- Swinging half of the fold in a drone's arm; carries the outer tube with its motor.
- Measure from the tube axis at the pivot's station, x outboard. The upright pivot is at y = -30.
- Outer tube: 35 mm, starting at x = -3; 3 mm pin at x = 47.5, from the -y side.
- Clamp band at the outboard end: 39.05 mm bore, 7 mm wide.
- Fixed half: fork cheeks from y = -37 to -23, with a 16.2 mm slot between them. Its half-round body fills the -y side inboard of x = -7.
- Two flanged bushes, 8 mm outside with 1 mm flanges, run on the pivot.
- This half folds 115° towards -y; its knuckle's -y side then stops on the outer edge of the fork slot's floor, at x = -11, y = -37.
- A lock collar's cone, 42.5 mm at x = -44 widening to 44.8 mm at x = -34, must press this half against the fixed one.
- 170 N lifts the motor, 370 mm outboard.
- Rain and dust; 1,800 a year.

The joint must pass 170 N x 0.37 m = 63 N m. A half-round tongue on the +y side reaches 43 mm inboard of the pivot, and its coned tip goes 9 mm under the collar. From the middle of that grip to the pivot is 38.5 mm, so the couple is about 1,630 N.

The body and its side lug share one keyhole section. I extrude it in 6061, then turn the socket and mill the tongue and knuckle.

The knuckle is 14 mm high, so with two 1 mm flanges it fills 16 mm of the 16.2 mm slot. Its inboard corner is rounded to 7 mm about the pivot, so that corner swings 4 mm clear of the slot's floor. The flat -y side, also 7 mm from the pivot, meets the floor's edge at 115°: 7 mm x tan 57.5° is 11 mm.

The tube's socket is 57 mm deep. Beyond the knuckle it is 40 mm outside, stepping down to a 39 mm neck for the band. At the neck's root 170 N x 326 mm / 2,003 mm³ is 28 MPa, even if the tube carried nothing. A slit lets the band close the neck.

CAD program (CadQuery, mm):

```python
"""Outer sleeve."""

import cadquery as cq

TUBE_BORE = 31
TUBE_SEAT = 35.1
PIN_D = 3
PIN_L = 6
PIVOT_Y, KNUCKLE_R = -30, 7
FORK_H, KNUCKLE_H = 29.8, 14
BUSH_D = 8
SLEEVE_D, SOCKET_D, NECK_D = 45, 40, 39
NECK_L, SLIT_W, SLIT_L = 10, 2, 9
KNUCKLE_END = 16
OUTER_END = 54
OUTER_SEAT_START = -3
TONGUE_START = -43
KNUCKLE_FLAT_Y = -22.3
CONE_D, CONE_START, CONE_END = 42.5, -44, -33
BAND_W = 7
LEAD_IN = 0.5
OUTER_PIN_X = OUTER_END - NECK_L + BAND_W / 2
SIDES = (1, -1)


def turned(outline):
    """A solid of revolution from (station, radius) points about X."""
    return cq.Workplane("XZ").polyline(outline).close().revolve(360, (0, 0, 0), (1, 0, 0))


def sleeve_blank():
    """The extruded keyhole section, in Y and Z."""
    length = OUTER_END - TONGUE_START
    section = cq.Workplane("YZ", origin=(TONGUE_START, 0, 0))
    fork = cq.Workplane("XY", origin=(TONGUE_START, PIVOT_Y - KNUCKLE_R, 0)).box(
        length, KNUCKLE_R - PIVOT_Y, FORK_H, centered=(False, False, True)
    )
    return (
        section.circle(SLEEVE_D / 2).extrude(length)
        .union(fork)
        .edges("|X")
        .edges(cq.selectors.BoxSelector((TONGUE_START, PIVOT_Y, -FORK_H), (OUTER_END, 0, FORK_H)))
        .fillet(1)
        .cut(section.circle(TUBE_BORE / 2).extrude(length))
    )


def cone_r(x):
    return (CONE_D + (SLEEVE_D - CONE_D) * (x - CONE_START) / (CONE_END - CONE_START)) / 2


def outer_sleeve_outside():
    """The tongue's end and the socket's end, each from its tip to the knuckle."""
    neck, lug = OUTER_END - NECK_L, 2 * KNUCKLE_R - PIVOT_Y
    return (
        [
            (TONGUE_START, cone_r(TONGUE_START)),
            (CONE_END, SLEEVE_D / 2),
            (-KNUCKLE_R, SLEEVE_D / 2),
            (-KNUCKLE_R, lug),
        ],
        [
            (OUTER_END, NECK_D / 2 - LEAD_IN),
            (OUTER_END - LEAD_IN, NECK_D / 2),
            (neck, NECK_D / 2),
            (neck, SOCKET_D / 2),
            (KNUCKLE_END + 2, SOCKET_D / 2),
            (KNUCKLE_END, SOCKET_D / 2 + 2),
            (KNUCKLE_END, lug),
        ],
    )


sleeve = sleeve_blank()
for outside in outer_sleeve_outside():
    sleeve = sleeve.cut(turned([*outside, (outside[0][0], outside[-1][1])]))

seat = turned([
    (OUTER_END, 0),
    (OUTER_END, TUBE_SEAT / 2 + LEAD_IN),
    (OUTER_END - LEAD_IN, TUBE_SEAT / 2),
    (OUTER_SEAT_START, TUBE_SEAT / 2),
    (OUTER_SEAT_START, 0),
])

# leaves the tongue, and rounds the knuckle
relief = (
    cq.Workplane("XY")
    .moveTo(-KNUCKLE_R, 0)
    .lineTo(-KNUCKLE_R, PIVOT_Y)
    .tangentArcPoint((0, PIVOT_Y - KNUCKLE_R), relative=False)
    .lineTo(0, -SLEEVE_D)
    .lineTo(-KNUCKLE_R - SLEEVE_D, -SLEEVE_D)
    .lineTo(-KNUCKLE_R - SLEEVE_D, 0)
    .close()
    .extrude(SLEEVE_D, both=True)
)

knuckle_sides = (
    cq.Workplane("XY")
    .pushPoints([(0, KNUCKLE_FLAT_Y - SLEEVE_D / 2, side * KNUCKLE_H) for side in SIDES])
    .box(SLEEVE_D, SLEEVE_D, KNUCKLE_H)
)

bush_hole = cq.Workplane("XY", origin=(0, PIVOT_Y, 0)).circle(BUSH_D / 2).extrude(FORK_H, both=True)
pin_hole = cq.Workplane("XZ", origin=(OUTER_PIN_X, -NECK_D / 2, 0)).circle(PIN_D / 2).extrude(-PIN_L)
slit = cq.Workplane("XY", origin=(OUTER_END, 0, 0)).slot2D(2 * SLIT_L, SLIT_W).extrude(SLEEVE_D)

result = (
    sleeve.cut(seat)
    .cut(relief)
    .cut(knuckle_sides)
    .cut(bush_hole)
    .cut(pin_hole)
    .cut(slit)
)
```
